Each driven wheel of a small sand rover turns on one of these; four are needed a year. It carries the wheel and passes on the gearmotor's torque. Distances run outward from the chassis wall.
- Two bearings, 15 × 24 × 5 mm, at 12 to 17 and 28 to 33 mm. Their inner rings are 17.9 mm across outside.
- Motor shaft: 6 mm with a 0.5 mm flat, ending at 20 mm. It must not carry the wheel.
- A retaining ring of 20 mm bore lies just outside the outer bearing.
- Wheel rim: 12 mm hexagon socket, 5.5 mm deep, from 38.5 to 44 mm; then a 3 mm web held by an M4 lock nut.
- Torque 1.55 N m at peak; wheel load 49 N at 32 mm, with 34 N sideways at 56 mm radius.
- Dry, sandy surroundings.

Torque enters through a small flat, and that settles the material. The flat is 3.3 mm wide and engages over about 8 mm, so 1.55 N m gives an edge pressure near 210 MPa. That is too close to the yield of common aluminium; free-cutting steel takes it and turns well. Zinc protects it.

The hub is turned from bar. A 17 mm collar between the bearings locates both, and touches only their inner rings. The seats are 15.01 mm for a light press fit, one bearing from each end. Beyond them a 14.8 mm neck passes freely through the retaining ring.

The hexagon is milled 11.95 mm across flats and followed by a 10 mm M4 stud with a thread relief. The D bore is 6.05 mm and 9 mm long, broached from a 5 mm pilot hole. The pilot runs 11 mm deeper, which leaves room for the broach's chips. The bore's slight play keeps wheel loads off the motor shaft.

CAD program (FreeCAD, mm):

```python
"""Hub. A bearing is pressed on from each end, up to the collar. The D bore takes the motor's torque and nothing else."""

from math import cos, pi, radians, sin, sqrt, tan

import FreeCAD as App
import Part
from FreeCAD import Vector

MOTOR_SHAFT = 6
MOTOR_FLAT = 0.5
HUB_BEARING, BEARINGS_Z = (15, 24, 5), (12, 28)  # two bearings 6802-2RS, with rubber seals on both sides
CIRCLIP_Z = BEARINGS_Z[1] + HUB_BEARING[2]
HUB_START, HUB_COLLAR, HUB_NECK = 11.5, 17, 14.8
HUB_BORE, HUB_BORE_L, HUB_PILOT, HUB_PILOT_L, HUB_MOUTH = MOTOR_SHAFT + 0.05, 9, 5, 20, 6.8  # a D bore for the motor's shaft
STUD_NECK, STUD_RELIEF = 3, 1.6
HEX_AF = 12
HEX_Z = 38
HEX_L = 6
STUD_L = 10


def flatted(d, flat):
    """A round shaft's section with a flat toward +x."""
    x = d / 2 - flat
    y = sqrt((d / 2) ** 2 - x ** 2)
    arc = Part.Arc(Vector(x, y, 0), Vector(-d / 2, 0, 0), Vector(x, -y, 0))
    line = Part.LineSegment(Vector(x, -y, 0), Vector(x, y, 0))
    return Part.Face(Part.Wire([arc.toShape(), line.toShape()]))


def blind_hole(d, depth):
    """A drilled hole below z = 0, with the drill's point."""
    return turned((0, 0), (d / 2, 0), (d / 2, -depth), (0, -depth - d / 2 / tan(radians(59))))


def hub_hexagon():
    return hexagon(HEX_AF - 0.05, HEX_Z)


def hub_bore():
    return flatted(HUB_BORE, MOTOR_FLAT)


def turned(*points):
    """A round part from its half section (radius, z)."""
    section = Part.Face(Part.makePolygon([Vector(x, 0, z) for x, z in points + points[:1]]))
    part = section.revolve(Vector(0, 0, 0), Vector(0, 0, 1), 360)
    return Part.makeSolid(part.Shells[0])


def hexagon(af, z=0):
    radius = af / 2 / cos(pi / 6)
    points = [Vector(radius * cos(i * pi / 3), radius * sin(i * pi / 3), z) for i in range(6)]
    return Part.Face(Part.makePolygon(points + points[:1]))


r, collar, neck = HUB_BEARING[0] / 2 + 0.005, HUB_COLLAR / 2, HUB_NECK / 2
inner, outer, face, tip = BEARINGS_Z[0] + HUB_BEARING[2], BEARINGS_Z[1], HEX_Z + HEX_L, HEX_Z + HEX_L + STUD_L
hub = turned((0, HUB_START), (r - 0.5, HUB_START), (r, HUB_START + 0.5), (r, inner), (collar, inner), (collar, outer), (r, outer), (r, CIRCLIP_Z),
             (neck, CIRCLIP_Z + 1), (neck, HEX_Z),
             (STUD_NECK / 2, HEX_Z), (STUD_NECK / 2, face + STUD_RELIEF), (2, face + STUD_RELIEF), (2, tip - 0.5), (1.5, tip), (0, tip))
hub = hub.fuse(hub_hexagon().extrude(Vector(0, 0, HEX_L))).removeSplitter()

pilot = blind_hole(HUB_PILOT, HUB_PILOT_L)
pilot.Placement = App.Placement(Vector(0, 0, HUB_START), App.Rotation(Vector(1, 0, 0), 180))
mouth = Part.makeCone(HUB_MOUTH / 2, 0, HUB_MOUTH / 2, Vector(0, 0, HUB_START))
bore = hub_bore().extrude(Vector(0, 0, HUB_BORE_L))
bore.translate(Vector(0, 0, HUB_START))
hub = hub.cut(pilot).cut(mouth).cut(bore).removeSplitter()

result = hub
Part.show(result)
```
